Middle stage of a toy's wheel drive, between a worm and the axle's gear. Positions run along its pin, from the inner wall of the gearbox.

- Pin: steel, 1 mm, fixed; the walls are 8 mm apart at their closest, from where positions count, and their draft opens them to 8.14 mm beside the gear.
- Worm: acetal, single start, module 0.3, 3 mm pitch diameter, crossing at 3.4 mm along the pin and 4.2 mm from it. Reduction 18 to 1.
- Axle gear: acetal, 27 teeth, module 0.3, profile shift −0.35, 5.4 mm from the pin, teeth from 5 to 7.6 mm. Reduction 3 to 1.
- Speed about 420 rpm. Torque up to 4.3 N mm when the toy's wheel is forced.
- Greased once, for life.
- 400,000 pieces a year.

The ratios fix 18 teeth for the worm wheel and 9 for the pinion. Both are one moulding, so no joint has to carry the torque. PA6 runs against acetal on both sides, which wears less than a plastic on itself.

Nine teeth would be undercut, so the pinion is shifted outward by 0.35 and its tips are slightly shortened. At 4.3 N mm a pinion tooth carries 4.3 / 1.35 = 3.2 N, roughly 14 MPa at the root.

The wheel is 2 mm wide, centred under the worm. Its teeth are straight, not angled to the worm, so that the gear can be pushed out of a simple mould; the contact is a small patch, which these loads allow.

A plain hub on one side and the pinion on the other reach almost to the walls. The total is 7.8 mm, which leaves 0.34 mm of end float between the drafted walls, with no washers. The bore is 1.12 mm, to run loose on the pin.

CAD program (CadQuery, mm):

```python
"""Compound gear. Worm wheel and pinion in one; z = 0 is the middle of the wheel."""

import math
import cadquery as cq

PIN_D = 1
PLAY = 0.12
FLOAT = 0.1
MODULE = 0.3
WORM_WHEEL_TEETH = 18
PINION_TEETH = 9
SHIFT = 0.35
BACKLASH = 0.03
WORM_WHEEL_W = 2
MOTOR_X = 9
ROOM_X = (5.6, 13.6)


def teeth(count, shift=0.0, addendum=1.0):
    """Involute teeth of 20 degrees; the first points along x."""
    pressure = math.radians(20)
    pitch = MODULE * count / 2
    base, tip, root = pitch * math.cos(pressure), pitch + MODULE * (addendum + shift), pitch + MODULE * (shift - 1.25)
    involute = lambda r: math.tan(a := math.acos(min(base / r, 1))) - a
    half = (MODULE * (math.pi / 2 + 2 * shift * math.tan(pressure)) - BACKLASH) / (2 * pitch) + involute(pitch)
    middle = base + 0.45 * (tip - base)

    def on(r, s, k):
        angle = 2 * math.pi * k / count + s * (half - involute(r))
        return r * math.cos(angle), r * math.sin(angle)

    outline = cq.Workplane("XY").moveTo(*on(root, 1, -1))
    for k in range(count):
        outline = (
            outline.lineTo(*on(root, -1, k))
            .lineTo(*on(base, -1, k))
            .threePointArc(on(middle, -1, k), on(tip, -1, k))
            .lineTo(*on(tip, 1, k))
            .threePointArc(on(middle, 1, k), on(base, 1, k))
            .lineTo(*on(root, 1, k))
        )
    return outline.close()


wheel = teeth(WORM_WHEEL_TEETH).extrude(WORM_WHEEL_W / 2, both=True)
pinion = teeth(PINION_TEETH, SHIFT, 0.9).extrude(ROOM_X[1] - MOTOR_X - FLOAT)

hub_h = MOTOR_X - ROOM_X[0] - FLOAT
hub = (
    cq.Workplane("XZ")
    .polyline([(0, -hub_h), (1.4, -hub_h), (1.45, 0), (0, 0)])
    .close()
    .revolve(360, (0, 0), (0, 1))
)

result = wheel.union(pinion).union(hub).faces(">Z").workplane(origin=(0, 0, 0)).hole(PIN_D + PLAY)
```
